Where the lead leaves a waterproof servo, water must stay out. The part for this sits in a notch in the end wall, open at the bottom and closed by a cover.

Datum: the servo's base for height, its middle for length.
- Wall: 1.25 thick, outer face at 20.2.
- Notch: from height 2.9 to 5.6, 5.8 wide at the top and 6 at the bottom, top corners radius 0.5.
- Cover: meets the wall at 2.9. Its seal ring runs across the notch in a channel 0.56 wide and 0.75 high, starting 0.5 in from the outer face. Inward of it the cover stands at 3.65.
- Lead: three cores of 1.3 mm side by side, at height 4.7. They can be parted a little.
- Inside, a circuit board ends at 16. The cover leaves a gap 8 wide.
- The servo tilts lead first through a tight opening, so outside the wall nothing may rise much above the notch.
- The lead gets bent in use, in mud, water and grease.
- 100,000 a year.

Three leak paths meet here: round the cores, round the notch, and along the cover's seam. NBR seals the first two, backs the seam's ring at the third, and stands grease. It is compression moulded, with three pins on a bar forming the holes.

Each core has its own 1.1 mm hole, so the rubber grips it all round, 0.2 mm tight on the diameter. A single slot would leave gaps between the round cores. The holes are 1.6 mm apart, which leaves 0.5 mm of rubber between them.

The part in the notch is 0.2 mm oversize at the sides and top. Flanges about 1 mm thick lap the wall on both sides. The outer flange laps only at the sides and stops at height 5.8, so the servo can still tilt in. The underside steps up by 0.75 mm where the seam's channel begins, and the ring passes without a break.

Outside, a tail tapers to 5.6 x 2.1 mm at 24.5, to spread the bend of the lead.

The part in CadQuery (millimetres):

```python
"""Grommet."""

import math
import cadquery as cq

LENGTH = 40.4
WIDTH = 20
END_R = 60
EDGE_R = 0.5
LOWER_SEAM = 2.9
WALL = 1
MIDDLE_WALL = 1.25
GLAND_DEEP = 0.75
RIM = 0.5  # the low rib outside each gland
NOTCH_W, NOTCH_TOP = 5.8, 5.6  # for the grommet, low enough for the servo to tilt into a 41 x 20.5 opening in a 2 mm plate
LEAD_Z = 4.7
CORE_HOLE_D, CORE_PITCH = 1.1, 1.6  # the cores are parted, and the grommet grips each of them all round
FLANGE_T, GROMMET_END, GROMMET_TIP, GROMMET_SQUEEZE = 0.9, 24.5, (5.6, 2.1), 0.2


def plan(inset=0):
    """The bowed end of the case's outline at the lower seam, set in by inset."""
    end, half, end_r = LENGTH / 2 - inset, WIDTH / 2 - inset, END_R - inset
    x = end - end_r + math.sqrt(end_r**2 - half**2)
    return (
        cq.Workplane("XY", origin=(0, 0, LOWER_SEAM))
        .moveTo(0, -half)
        .lineTo(x, -half)
        .threePointArc((end, 0), (x, half))
        .lineTo(0, half)
        .close()
    )


def notch(grow=0):
    """The grommet's notch, through the case's wall."""
    half, top = NOTCH_W / 2 + grow, NOTCH_TOP + grow
    return (
        cq.Workplane("YZ", origin=(LENGTH / 2 - 2 * WALL, 0, 0))
        .polyline([(-half - 0.1, LOWER_SEAM), (half + 0.1, LOWER_SEAM), (half, top), (-half, top)])
        .close()
        .extrude(3 * WALL)
        .edges("|X and >Z")
        .fillet(EDGE_R)
    )


def rounded(width, height):
    return cq.Sketch().rect(width, height).vertices().fillet(EDGE_R)


outside, top, outer_top = LENGTH / 2, NOTCH_TOP + FLANGE_T, NOTCH_TOP + GROMMET_SQUEEZE
inside = outside - MIDDLE_WALL - FLANGE_T - 0.1

# Two flanges, with the case's wall between them; the outer one laps the wall at the sides only
grommet = (
    cq.Workplane("XY", origin=(inside, 0, LOWER_SEAM))
    .box(outside + FLANGE_T - inside, NOTCH_W + 2 * FLANGE_T, top - LOWER_SEAM, centered=(False, True, False))
    .cut(
        cq.Workplane("XY", origin=(outside + WALL / 2, 0, outer_top))
        .box(2 * MIDDLE_WALL, WIDTH, FLANGE_T, centered=(True, True, False))
    )
    .edges("|X and (not <Z)")
    .fillet(EDGE_R)
)
wall = (
    plan()
    .extrude(top - LOWER_SEAM)
    .cut(plan(MIDDLE_WALL).extrude(top - LOWER_SEAM))
    .cut(notch(GROMMET_SQUEEZE))
)
grommet = grommet.cut(wall)

# The seam's gland runs on under it
grommet = grommet.cut(plan(RIM).extrude(GLAND_DEEP))

# Tapered tail, and the holes that seal and grip the cores
tail = (
    cq.Workplane("YZ", origin=(outside + FLANGE_T, 0, 0))
    .placeSketch(
        rounded(NOTCH_W + FLANGE_T, outer_top - LOWER_SEAM - 0.1).moved(
            cq.Location(cq.Vector(0, (LOWER_SEAM + outer_top) / 2, 0))
        ),
        rounded(*GROMMET_TIP).moved(cq.Location(cq.Vector(0, LEAD_Z, GROMMET_END - outside - FLANGE_T))),
    )
    .loft()
)
core_holes = (
    cq.Workplane("YZ", origin=(inside, 0, LEAD_Z))
    .rarray(CORE_PITCH, 1, 3, 1)
    .circle(CORE_HOLE_D / 2)
    .extrude(GROMMET_END - inside)
)
grommet = grommet.union(tail).cut(core_holes)

result = grommet
```
